To spot open edges ahead of it, a delivery robot has a depth camera just under its upper plate. Design the piece that holds and aims it. Datum: midway between two M4 threads in the plate, on its underside; y forward, z up.
- M4 threads at x ±43, reached from below.
- The middle of the camera's back is at y 13.5, z −16.5. The camera looks 20° below level.
- Camera: 90 x 25 x 25 mm, 72 g; two M3 threads 45 mm apart in its back, a USB-C plug between them.
- A scanner stands on top of the plate. Two of its M3 screws come through at x ±27, y −1, and stick out 1 mm.
- 2,000 a year; indoor use with bumps from door sills.

Here the plate is overhead and close, so one bend is enough. The foot lies against the plate, and the sheet turns through 110° to hang down and back, square to the camera's line of sight.

The scanner's screw ends would hold a flat foot 1 mm off the plate and spoil the aim. A notch 68 mm wide clears them and leaves two ears, each 17 mm wide, for the M4 screws. That sets the overall width of 102 mm. In front of the notch the sheet runs through in one piece, so the ears can't twist apart.

Laser-cut and bent from 2 mm DC01, then tumbled and zinc plated, it is ample for a camera of under 1 N. The hanging face has two 3.4 mm holes for the camera's screws and an 18 x 12 mm opening for its plug.

The part in OpenSCAD (millimetres):

```openscad
// Band bracket. It hangs under the upper plate and aims the floor camera.
//
// The origin is on the floor under the robot's middle; the brief's datum lies at y 228, z 199.

$fn = 96;

// ISO 273 medium clearance holes
CLEAR_3 = 3.4;
CLEAR_4 = 4.5;
BRACKET_T = 2;
PLATE_Z = 30;
PLATE_T = 4;
STEEL_T = 3;
SHORT_POST = 70;
LONG_POST = 92;
FLOOR_Z = PLATE_Z + PLATE_T;
BRIDGE_Z = FLOOR_Z + SHORT_POST;
BRIDGE_TOP = BRIDGE_Z + STEEL_T;
UPPER_Z = BRIDGE_TOP + LONG_POST;
DEPTH_CAMERA = [90, 25, 25];
CAMERA_HOLES = 45;
// ahead of and below every load, it sees the floor from 0.15 m ahead of the bumper on
FLOOR_CAMERA_Y = 265;
FLOOR_CAMERA_Z = 174;
FLOOR_CAMERA_TILT = -20;
BAND_BRACKET_SCREW = [43, 228];
SCANNER_Y = 200;
SCANNER_BASE = 64;
eps = 0.1;

// The (y, z) of a point at height z on the back of the floor camera.
function side_view(z) = [
    FLOOR_CAMERA_Y - DEPTH_CAMERA[1] * cos(FLOOR_CAMERA_TILT) - z * sin(FLOOR_CAMERA_TILT),
    FLOOR_CAMERA_Z - DEPTH_CAMERA[1] * sin(FLOOR_CAMERA_TILT) + z * cos(FLOOR_CAMERA_TILT)
];

function arc(centre, r, from, to, steps = 32) = [
    for (i = [0 : steps])
        let (a = from + (to - from) * i / steps)
            centre + r * [cos(a), sin(a)]
];

BAND_BRACKET_RISE = (UPPER_Z - side_view(0)[1]) / cos(FLOOR_CAMERA_TILT);
BAND_BRACKET_LINE = [
    side_view(-DEPTH_CAMERA[2] / 2),
    side_view(BAND_BRACKET_RISE),
    [BAND_BRACKET_SCREW[1] - 7, UPPER_Z]
];

module floor_camera() {
    translate([0, FLOOR_CAMERA_Y, FLOOR_CAMERA_Z])
        rotate([FLOOR_CAMERA_TILT, 0, 0])
            translate([0, -DEPTH_CAMERA[1], 0])
                children();
}

module rounded_rectangle(x, y, r) {
    offset(r = r)
        square([x - 2 * r, y - 2 * r], center = true);
}

// The section of a sheet bent at an inner radius of t; the metal lies to the left of the line.
module strip(points, t) {
    tilt = FLOOR_CAMERA_TILT;
    centre = points[1] - 2 * t * [tan((90 - tilt) / 2), 1];
    polygon(concat(
        [points[0]],
        arc(centre, 2 * t, tilt, 90),
        [points[2], points[2] - [0, t]],
        arc(centre, t, 90, tilt),
        [points[0] - t * [cos(tilt), sin(tilt)]]
    ));
}

// Screw holes and plug opening behind a depth camera.
module camera_pattern() {
    for (s = [-1, 1])
        translate([s * CAMERA_HOLES / 2, 0])
            circle(d = CLEAR_3);
    rounded_rectangle(18, 12, 3);
}

difference() {
    rotate([90, 0, 90])
        linear_extrude(2 * (BAND_BRACKET_SCREW[0] + 8), center = true)
            strip(BAND_BRACKET_LINE, BRACKET_T);

    // notch for the scanner's screws
    translate([0, SCANNER_Y, UPPER_Z - BRACKET_T - eps])
        linear_extrude(BRACKET_T + 2 * eps)
            rounded_rectangle(SCANNER_BASE + 4, SCANNER_BASE + 4, 3);

    floor_camera()
        rotate([90, 0, 0])
            linear_extrude(4 * BRACKET_T, center = true)
                camera_pattern();

    for (s = [-1, 1])
        translate([s * BAND_BRACKET_SCREW[0], BAND_BRACKET_SCREW[1], UPPER_Z - BRACKET_T - eps])
            cylinder(h = BRACKET_T + 2 * eps, d = CLEAR_4);
}
```
